Four of these, 160 a year, lift emptied trays under a robot's tool. Each is keyed to a 15 mm shaft with a 5 mm key and swings 22.5° outward to release. In the lifting position the tray's edge is 42 mm inward of the shaft's axis and its underside 416 mm below. A tray weighs up to 5 kg, and in an emergency stop it tries to turn each part open with 9 N m. Some also carry a small light sensor near the lower end, on two M3 screws 402 and 418 mm straight below the axis, and every gram hangs on the robot's wrist.

The shape is flat, so I cut it by laser from 12 mm plate. Aluminium 7075-T6 gives about 0.33 kg apiece, where steel would weigh nearly three times as much.

The toe reaches 83 mm inward, so 41 mm of it lies under the tray. Swung out by 22.5°, its tip moves to about 82 mm outside the shaft's axis and clears the edge easily.

The shank is 20 mm wide. Against 9 N m its section modulus of 12 x 20² / 6 = 800 mm³ gives 11 MPa, so the width serves stiffness over the long drop more than strength.

The eye is 36 mm across and keeps 8 mm of metal behind the keyway. It is reamed and broached after cutting, because a laser-cut bore is too rough for a keyed fit. A set screw from above stops the hook sliding along the shaft. Two M3 threads near the toe take the sensor; all four hooks have them, so they stay one part.

The part in FreeCAD (millimetres):

```python
"""Hook, in its lifting position: the shaft's axis is Z, up is +Y and inward is +X."""

import FreeCAD as App
import Part
from FreeCAD import Vector

KEYS = {15: (5, 5, 3)}  # DIN 6885 by shaft: width, height, depth in the shaft
X, Y, Z = Vector(1, 0, 0), Vector(0, 1, 0), Vector(0, 0, 1)


def prism(points, z0, z1):
    """Corners (x, y) or (x, y, corner radius), extruded from z0 to z1."""
    spots = [Vector(p[0], p[1], z0) for p in points]
    solid = Part.Face(Part.makePolygon(spots + spots[:1])).extrude(Z * (z1 - z0))
    for p in points:
        if len(p) > 2:
            middle = Vector(p[0], p[1], (z0 + z1) / 2)
            corner = [e for e in solid.Edges if e.CenterOfMass.distanceToPoint(middle) < 1e-3]
            solid = solid.makeFillet(p[2], corner)
    return solid


def disc(d, z0, z1, x=0, y=0):
    return Part.makeCylinder(d / 2, z1 - z0, Vector(x, y, z0))


def keyway(d, z0, z1):
    """In a hub's bore, on +X."""
    width, height, depth = KEYS[d]
    return Part.makeBox(d / 2 + height - depth + 0.3, width, z1 - z0, Vector(0, -width / 2, z0))


HOOK_LENGTH = 422
HOOK_THICK = 12
TOE = 83
BARRIER_SCREWS = [(0, y - HOOK_LENGTH) for y in (4, 20)]

hook = prism([(-10, 0), (-10, -HOOK_LENGTH - 6, 4), (TOE, -HOOK_LENGTH - 6, 2), (TOE, -HOOK_LENGTH + 6, 5), (10, -HOOK_LENGTH + 6, 5), (10, 0)], -HOOK_THICK / 2, HOOK_THICK / 2)
hook = hook.fuse(disc(36, -HOOK_THICK / 2, HOOK_THICK / 2)).removeSplitter()
hook = hook.cut(disc(15, -HOOK_THICK, HOOK_THICK))
hook = hook.cut(keyway(15, -HOOK_THICK, HOOK_THICK))
hook = hook.cut(Part.makeCylinder(5 / 2, 15, Y * 5, Y))
for x, y in BARRIER_SCREWS:
    hook = hook.cut(disc(3, -HOOK_THICK, HOOK_THICK, x, y))

result = hook.removeSplitter()
Part.show(result)
```
